We want one pin for all the free-running wheels of a small tracked model: twelve wheels and six return rollers per tank, so 9,000 a year.

All running bores are 1.7 mm. Measure from the face of the carrier into which the pin is bonded. A wheel hub is 4.4 mm long and needs 0.2 mm of play at each end. The material behind that face is 5.2 mm deep. Four of the rollers need 2.4 mm between face and head, with 6.7 mm of depth behind. The other two need 4.6 mm, with 10.5 mm behind. The carriers' holes will be made to suit the pin.

A cap covers each wheel's pin. Measured from the head's underside, its hollow is 2.8 mm across for 0.35 mm, then narrows to 2.0 mm at 0.75 mm.

A hard landing puts 10 N on a wheel, 3.7 mm from the carrier. The pin must not rust in a greased bore.

One length has to suit three overhangs. At 8 mm under the head, the pin goes 3.2 mm deep behind a wheel, 5.6 mm behind the near rollers and 3.4 mm behind the far ones. That is at least twice its diameter in every place.

The shank is 1.5 mm, which leaves 0.2 mm of running clearance on the diameter. On landing it carries 10 × 3.7 = 37 N mm, or 112 MPa in bending, which stainless 304 wire stands easily.

At 9,000 a year, heading from wire in one blow beats turning, since almost nothing is cut away. The head is 2.4 mm across, 0.7 mm more than the bore, and so retains the wheel. It is 0.5 mm high with a 0.3 mm chamfer, to clear the cap's narrowing hollow. A 0.15 mm chamfer at the tip helps it into the carrier.

The model, in build123d:

```python
"""Axle pin. Headed pin for road wheels, idlers and return rollers."""

from build123d import *

AXLE_D, AXLE_LENGTH, AXLE_HEAD_D, AXLE_HEAD_H = 1.5, 8, 2.4, 0.5  # inside the wheels
UP = (Align.CENTER, Align.CENTER, Align.MIN)
DOWN = (Align.CENTER, Align.CENTER, Align.MAX)

with BuildPart() as pin:
    Cylinder(AXLE_HEAD_D / 2, AXLE_HEAD_H, align=UP)
    chamfer(pin.edges().sort_by(Axis.Z)[-1], 0.3)
    Cylinder(AXLE_D / 2, AXLE_LENGTH, align=DOWN)
    chamfer(pin.edges().sort_by(Axis.Z)[0], 0.15)

result = pin.part
```
